Main body of a three-jaw power chuck; 500 a year. Depths are from the front face, radii from the axis.
- Three base jaws, 120 degrees apart, slide radially. They are 31 mm wide and 32.4 deep, with an 18 mm neck from 7 to 21 deep.
- Three wedge bars, 34 x 134 mm, lie 29.6 to 100 deep, centred at 75 mm radius and skewed 25 degrees. Each slides 19.6 mm.
- Behind each bar a rail, 38.6 mm wide across its 5 mm high ledges, slides on the flange.
- The piston is 100 mm across, with an 81 mm snout and three 44 mm lugs. It stops forward with its shoulder 43 deep.
- Three 36 mm release bolts enter from the rim, 57 deep. From behind, an 8 x 75 mm dowel keeps each one in, and a sprung pusher in a 6 mm hole locks it.
- A bushing lines the bore from the front, with a 75 mm sleeve and a 93 mm collar 7 deep, held by three M5 screws on 83 mm.
- Three M6 grease nipples sit in the rim, 40 deep.
- A flange closes the rear at 115 with a 248 mm recess.
- Screws: M16 on 171.4 mm, M12 on 117 mm.
- Each jaw is pushed outward with 45 kN, 37 mm in front of the face. Speed is 4,000 rpm.
- At most 290 mm across; coolant; lifted by hoist.

Jaw guides from the front and bar pockets from behind meet inside this body, so the first question is what still holds it together. I leave a closed hoop from 33 to 43 mm deep, between the guide floors and the lug slots. It runs from 41 mm radius to the pockets at 58, a section of 17 x 10 mm, and its rear face also stops the piston.

The jaw's load tips it with 45 kN x 68 mm = 3.1 kNm, measured down to the teeth. Ribs 14 mm thick on both sides of each guide take this.

The pockets' rear rebates reach 120 mm radius. That leaves 4 mm inside the 248 mm spigot and leads to a 260 mm outside.

I turn the blank from 42CrMo4, mill it from both sides, bore the rim, then nitride and grind. Pocket corners are 11 mm for the cutter, with a lead-in at the rear. The rim has an M16 eyebolt thread, and two blind holes from behind balance it.

CAD program (CadQuery, mm):

```python
"""Body."""

import math

import cadquery as cq

PLAY = 0.04
THIRDS = (0, 120, 240)
DIA, BODY_H, SEAM, SPIGOT_D, EDGE = 260, 115, 108, 248, 1
BAND_AT, BAND_W, BAND_DEEP = 87, 5, 2  # groove ahead of the run-out test band
JAW_W, GUIDE_DEEP, RIB_TOP, RIB_FOOT, RIB_GAP, NICK_W, NICK_DEEP = 31, 33, 7, 21, 18.5, 3, 1
MOUNT_R, MOUNT_ANGLE, MOUNT_HOLE, MOUNT_SINK, MOUNT_SEAT = 171.4 / 2, 33, 17.5, 28, 17  # ISO 702-1 size 8
TIE_R, TIE_ANGLE, TIE_HOLE, TIE_SINK, TIE_SEAT = 58.5, 41, 13, 21, 13
BACKSTOP_R, BACKSTOP_DEEP, MIDWAY = 57, 18, 60
EYE_ANGLE, EYE_AT, EYE_DEEP = 38, 75, 30  # tapped M16 for a DIN 580 eyebolt
POISE_R, POISE_D, POISE_DEEP = 110, 10, 80  # two holes from behind that balance the eyebolt's
LIMIT_R, LIMIT_OFF, LIMIT_L = 56, 22, 9  # all teeth mesh while the open base jaw's inner end lies inside this tick
TICK_W, TICK_FROM, TICK_TO, TICK_DEEP = 2, 20, 26, 0.8
SKEW = 25  # from a jaw to its turning bolt; the wedge bar runs square to the bolt
BAR_R = 75
BAR_W = 34
CORNER = 11
POCKET_ENDS = (-80, 80)
LUG_W = 44
SLOT_ROOT = 8
RIB_H = 12
ADDENDUM = 1.4
MESH_AT = 31
POCKET_TOP = MESH_AT - ADDENDUM - 0.15
LUG_R = BAR_R - BAR_W / 2 - 0.5
LEDGE_W = 2.5
LEDGE_H = 5
REBATE = LEDGE_H + 2 * PLAY
NIPPLE_ANGLE, NIPPLE_AT, NIPPLE_SINK = -46, 40, 11.5  # takes a 7 mm socket to ISO 2725
NIPPLE_SEAT, NIPPLE_TAP, DUCT_D, DUCT_DEEP = 9, 8, 5, 36
FEED_D, FEED_R, FEED_AT = 3, 103, 9.7
PISTON_D = 100
PISTON_AT = 35
SNOUT_D, SNOUT_L = 81, 8  # carries the O-ring inside the hoop that ties the body together under the guides
HOOP_BORE = SNOUT_D + 1
HOOP_FROM = PISTON_AT - 0.2
HOOP_TO = PISTON_AT + SNOUT_L
SLEEVE_D = 75
COLLAR_D = 93
COLLAR_H = 7
CAP_R = 41.5
CAP_TAP = 13
BOLT_D = 36
BOLT_AT = 57
BOLT_R = 92.5
THROW = 50
DOWEL_D = 8
DOWEL_L = 75
DOWEL_AT = 9.5
DOWEL_OFF = 16
CATCH_AT = 18
CATCH_D = 6
PUSHER_D = CATCH_D
LOOSE = 0.2  # play of pins in drilled holes


def turned(*profile):
    """A solid of revolution about z from (diameter, z) corners."""
    part = (
        cq.Workplane("XZ")
        .polyline([(d / 2, z) for d, z in profile])
        .close()
        .revolve(360, (0, 0, 0), (0, 1, 0))
    )
    return cq.Workplane(obj=part.val())


def thrice(tool, angle=0):
    """Three copies of a tool around z, the first one turned by the angle."""
    first, second, third = [tool.rotate((0, 0, 0), (0, 0, 1), a + angle) for a in THIRDS]
    return first.union(second).union(third)


def radial(angle, depth, r=DIA / 2):
    """A place on a cylinder: its z points outward and its x to the chuck's face."""
    c, s = math.cos(math.radians(angle)), math.sin(math.radians(angle))
    return cq.Workplane(cq.Plane(origin=(r * c, r * s, -depth), xDir=(0, 0, 1), normal=(c, s, 0)))


GUIDE_DUCT = cq.Vector(FEED_R, -RIB_GAP / 2, -FEED_AT), radial(NIPPLE_ANGLE, NIPPLE_AT, FEED_R).plane.origin


def duct(mouth, end):
    """A slanted grease hole."""
    run = mouth - end
    return cq.Workplane(cq.Plane(origin=end, normal=run)).circle(FEED_D / 2).extrude(run.Length + FEED_D)


def bar_outline(ends, play):
    return (
        cq.Sketch()
        .push([(0, sum(ends) / 2)])
        .rect(BAR_W - play, ends[1] - ends[0] - play)
        .reset()
        .vertices()
        .fillet(CORNER - play / 2)
    )


def lug_slots(d, width, root):
    reach = LUG_R + RIB_H
    plane = cq.Workplane("XY", origin=(0, 0, -HOOP_TO))
    arm = plane.center(reach / 2, 0).rect(reach, width).extrude(-BODY_H)
    return (
        plane.circle(d / 2)
        .extrude(-BODY_H)
        .union(thrice(arm))
        .edges("|Z")
        .filter(lambda e: math.hypot(e.Center().x, e.Center().y) < d / 2 + 1)
        .fillet(root)
    )


body = turned(
    (COLLAR_D, 0), (DIA - 2 * EDGE, 0), (DIA, -EDGE), (DIA, -BAND_AT), (DIA - 2 * BAND_DEEP, -BAND_AT),
    (DIA - 2 * BAND_DEEP, -BAND_AT - BAND_W), (DIA, -BAND_AT - BAND_W), (DIA, EDGE - SEAM),
    (DIA - 2 * EDGE, -SEAM), (SPIGOT_D, -SEAM), (SPIGOT_D, EDGE - BODY_H), (SPIGOT_D - 2 * EDGE, -BODY_H),
    (PISTON_D, -BODY_H), (PISTON_D, -HOOP_TO), (HOOP_BORE, -HOOP_TO), (HOOP_BORE, -HOOP_FROM),
    (SLEEVE_D, -HOOP_FROM), (SLEEVE_D, -COLLAR_H), (COLLAR_D, -COLLAR_H),
)

# jaw guides
side = [
    (JAW_W / 2, GUIDE_DEEP),
    (JAW_W / 2, NICK_W - RIB_TOP),
    (JAW_W / 2 + NICK_DEEP, NICK_W - RIB_TOP),
    (JAW_W / 2 + NICK_DEEP, -RIB_TOP),
    (RIB_GAP / 2, -RIB_TOP),
    (RIB_GAP / 2, -RIB_FOOT),
    (JAW_W / 2 + NICK_DEEP, -RIB_FOOT),
    (JAW_W / 2 + NICK_DEEP, -RIB_FOOT - NICK_W),
    (JAW_W / 2, -RIB_FOOT - NICK_W),
    (JAW_W / 2, -GUIDE_DEEP),
]
guide = cq.Workplane("YZ").polyline(side + [(-y, z) for y, z in reversed(side)]).close().extrude(DIA)
body = body.cut(thrice(guide))

# wedge bar pockets with rebate and lead-in, lug slots and the holes from behind
pocket = (
    cq.Workplane("XY", origin=(BAR_R, 0, -POCKET_TOP))
    .placeSketch(bar_outline(POCKET_ENDS, 0))
    .extrude(-BODY_H)
)
body = body.cut(thrice(pocket, -SKEW))
for wider, depth, slope in ((LEDGE_W, -REBATE, 0), (EDGE, EDGE, 45)):
    step = (
        cq.Workplane("XY", origin=(BAR_R, 0, REBATE - BODY_H))
        .placeSketch(bar_outline(POCKET_ENDS, -2 * wider))
        .extrude(depth, taper=slope)
    )
    body = body.cut(thrice(step, -SKEW))
body = body.cut(lug_slots(PISTON_D, LUG_W, SLOT_ROOT).rotate((0, 0, 0), (0, 0, 1), -SKEW))

back = cq.Workplane("XY", origin=(0, 0, -BODY_H))
dowel = back.center(BOLT_R + DOWEL_AT, -DOWEL_OFF).circle((DOWEL_D + LOOSE) / 2).extrude(DOWEL_L + LOOSE)
pusher = back.center(BOLT_R + CATCH_AT, 0).circle(PUSHER_D / 2).extrude(BODY_H - BOLT_AT)
poise = back.polarArray(POISE_R, EYE_ANGLE - 120, 120, 2).circle(POISE_D / 2).extrude(POISE_DEEP)
body = body.cut(thrice(dowel, -SKEW)).cut(thrice(pusher, -SKEW)).cut(poise)

# holes and limit ticks in the face
limit = (
    cq.Workplane("XY")
    .center(LIMIT_R, LIMIT_OFF)
    .slot2D(LIMIT_L + TICK_W / 2, TICK_W / 2, 90)
    .extrude(-TICK_DEEP / 2, taper=45)
)
body = (
    body.cut(thrice(limit))
    .polarArray(MOUNT_R, MOUNT_ANGLE, 360, 3)
    .cboreHole(MOUNT_HOLE, MOUNT_SINK, MOUNT_SEAT)
    .polarArray(TIE_R, TIE_ANGLE, 360, 3)
    .cboreHole(TIE_HOLE, TIE_SINK, TIE_SEAT)
    .polarArray(BACKSTOP_R, MIDWAY, 360, 3)
    .cskHole(12, 14, 90, BACKSTOP_DEEP)
    .polarArray(CAP_R, MIDWAY, 360, 3)
    .hole(5, COLLAR_H + CAP_TAP)
)

# holes and ticks in the rim
body = body.cut(thrice(duct(*GUIDE_DUCT)))
for a in THIRDS:
    bolt = radial(a - SKEW, BOLT_AT)
    nipple = radial(a + NIPPLE_ANGLE, NIPPLE_AT)
    body = body.copyWorkplane(bolt).hole(BOLT_D, DIA / 2 - BAR_R)
    body = (
        body.copyWorkplane(bolt)
        .polarArray((TICK_FROM + TICK_TO) / 2, -THROW / 2, THROW, 2)
        .slot2D(TICK_TO - TICK_FROM + TICK_W, TICK_W)
        .cutBlind(-TICK_DEEP)
    )
    body = body.copyWorkplane(nipple).cboreHole(6, NIPPLE_SINK, NIPPLE_SEAT, NIPPLE_SEAT + NIPPLE_TAP)
    body = body.copyWorkplane(nipple).hole(DUCT_D, DUCT_DEEP)
body = body.copyWorkplane(radial(120 + EYE_ANGLE, EYE_AT)).hole(16, EYE_DEEP)

result = body
```
